- Takes the upper end of a roller's M12 axle on a cutting machine's carriage. The axle is turned from below, and no spanner can reach the nut.
- It lies on the flat top of an aluminium plate, over a 17 mm hole.
- Beside it on the same surface lies a 2 mm sheet flange with a notch: 28 wide, centred on the axle, its closed end 14.35 from the axle's nominal centre, the other end open.
- On two of the four places the axle can sit up to 1 mm off centre in any direction.
- The axle stands 10.6 above the plate.
- The stack must stay tight under 1 kN along the axle and 21 N m of tilting.
- 1200 a year, in dust.

The notch can do the work of the spanner, so the nut only has to be square and fit it. A 25 mm square leaves 1.5 mm each side and 1.85 at the closed end. With the axle 1 mm off centre, 0.5 and 0.85 remain, so it still drops in. When the axle turns, the corners meet the notch after a few degrees and the nut stops.

The height is 10 mm, which uses all the axle offers but 0.6 and gives 10 mm of M12 thread. A 25 mm square also spans the 17 mm hole with 4 mm of bearing on each side, or 3 when it sits off centre, and spreads the clamping force on the aluminium.

I saw it from 25 x 10 bright flat bar in S235, so two of its dimensions come with the bar. One tapped hole through the middle is the only machining. Zinc plating keeps the thread free.

CAD program (OpenSCAD, mm):

```openscad
// Plate nut. A notch in the guard's flange keeps it from turning, so that the axle is slackened and tightened from below.

$fn = 96;
eps = 0.01;

Y_ROLLER_BORE = 12;
PLATE_NUT = 25;
PLATE_NUT_T = 10;

difference() {
    translate([-PLATE_NUT / 2, -PLATE_NUT / 2, 0])
        cube([PLATE_NUT, PLATE_NUT, PLATE_NUT_T]);

    // axle, tap
    translate([0, 0, -eps])
        cylinder(d = Y_ROLLER_BORE, h = PLATE_NUT_T + 2 * eps);
}
```
